- Holds the bearings of one vertical post on which a mower's cutting deck rises and falls by 90 mm.
- Datum: the post's axis; z = 0 at the underside of the frame rail.
- The post is 16 mm thick and runs in two ball bushes, 28 mm outside and 37 mm long each, which must not creep out.
- The rail's flat inner face is 17.5 mm from the axis and reaches from z = 3 to 37.
- At the highest cut the post's 25 mm foot comes up to z = -5, and bumps can raise it 5 mm more.
- A 24 mm washer on the post's upper end comes down to z = 82 at the lowest cut, and must be caught within the next 5 mm.
- Side load on a bush: up to 540 N.
- Dust and wet clippings. 600 a year.

Heavy S235 tube, turned to 35 mm, touches the rail's flat face along its whole height and can be welded there. The bore of 28 mm leaves a 3.5 mm wall, and 2.8 mm under the grooves.

The bushes stand end to end, 74 mm together. Two circlip grooves, 1.3 mm wide and 29.4 mm across, hold them with 0.2 mm to spare between the grooves' inner edges. Each groove lies 2.6 mm from its end, which makes the tube 82 mm long, from the rail's underside up.

The upper circlip does a second job. The post's washer passes into the 28 mm bore and lands on the clip's lugs 2.7 mm below the tube's top, so the deck cannot drop out.

Welding on one side pulls a tube out of round. The bore is therefore finished after the tube is in the frame, which also lets all the posts be lined up with each other. A 0.5 mm chamfer leads the bushes in.

The model, in FreeCAD:

```python
"""Guide tube."""

import FreeCAD as App
import Part
from FreeCAD import Vector

GUIDE_D, GUIDE_LENGTH, BALL_BUSH = 35, 82, (28, 37)  # for two LM16UU
CLIP_D = 29.4
CLIP_SLOT = 1.3
CLIP_EDGE = 2.6


def turned(profile):
    """A solid of revolution about z through (radius, height) corners."""
    points = [Vector(r, 0, z) for r, z in profile]
    face = Part.Face(Part.makePolygon(points + points[:1]))
    return face.revolve(Vector(0, 0, 0), Vector(0, 0, 1), 360)


def bored_profile(outside, bore, lead=0.5):
    low, high, r = outside[0][1], outside[-1][1], bore / 2
    return [(r, low + lead), (r + lead, low), *outside, (r + lead, high), (r, high - lead)]


def weld_nut_profile(d, height):
    return [(d / 2 - 0.5, 0), (d / 2, 0.5), (d / 2, height - 0.5), (d / 2 - 0.5, height)]


def guide_profile():
    return weld_nut_profile(GUIDE_D, GUIDE_LENGTH)


tube = turned(bored_profile(guide_profile(), BALL_BUSH[0]))
for z in (CLIP_EDGE, GUIDE_LENGTH - CLIP_EDGE - CLIP_SLOT):
    tube = tube.cut(Part.makeCylinder(CLIP_D / 2, CLIP_SLOT, Vector(0, 0, z)))

result = tube
Part.show(result)
```
